- Job: the part of a floor lamp that lies on the floor. It ties the feet of two legs together and gives the lamp its standing edge.
- Datum: the lamp's vertical axis and the floor.
- Two legs with flat feet 20 mm wide stand outside it on opposite sides, their inner faces 145 mm from the axis. They rise straight for the first 33 mm.
- A 6 mm solid rivet passes through each foot, 15 mm up. Its tail must finish flush on the inside. Each foot is then also welded to the part.
- The lamp weighs 86 N, with its centre of mass 450 mm up and 40 mm toward one leg.
- It must not tip under a 5 N push from any side, 1,632 mm up.
- Dry indoor rooms, in full view.
- 100 a year.

The legs hold the lamp up in one plane only, so the standing edge must also reach out sideways. A full ring, 290 mm outside, does that: in its worst direction it bears 86 x (145 - 40)/1,632 = 5.5 N at the top. The two rivets lie on one line, so it is the welds at the feet that keep the lamp from swinging sideways about them.

The section is 30 x 10 mm mild steel flat on edge. It weighs about 2 kg, all at floor level, and its 30 mm height stays within the straight part of the feet. The bar is rolled to one radius and butt welded.

The two 6.2 mm holes are drilled after rolling, so that they end up opposite each other and away from the weld. Each is countersunk to 9.5 mm from inside, where the rivet's tail spreads flush. The ring is blackened and oiled.

CAD program (FreeCAD, mm):

```python
"""Hoop. The origin is on its axis at mid-height, 15 mm above the floor; the feet stand at either end of the x axis."""

import FreeCAD as App
import Part
from FreeCAD import Vector

RIVET_HOLE = 6.2
SINK_D = 9.5  # the foot rivets' tails are set flush in countersinks
HOOP_D, HOOP_H, HOOP_T = 290, 30, 10

base = Vector(0, 0, -HOOP_H / 2)
hoop = Part.makeCylinder(HOOP_D / 2, HOOP_H, base).cut(
    Part.makeCylinder(HOOP_D / 2 - HOOP_T, HOOP_H, base)
)

# the countersinks start inside the hoop, clear of its curved wall,
# and narrow to SINK_D at the wall
sink_x = HOOP_D / 2 - HOOP_T - SINK_D / 2
for side in (1, -1):
    start = Vector(side * sink_x, 0, 0)
    outward = Vector(side, 0, 0)
    hole = Part.makeCylinder(RIVET_HOLE / 2, 2 * HOOP_T, start, outward)
    # 90 degree countersink, as deep as its large radius
    sink = Part.makeCone(SINK_D, 0, SINK_D, start, outward)
    hoop = hoop.cut(hole).cut(sink)

result = hoop
Part.show(result)
```
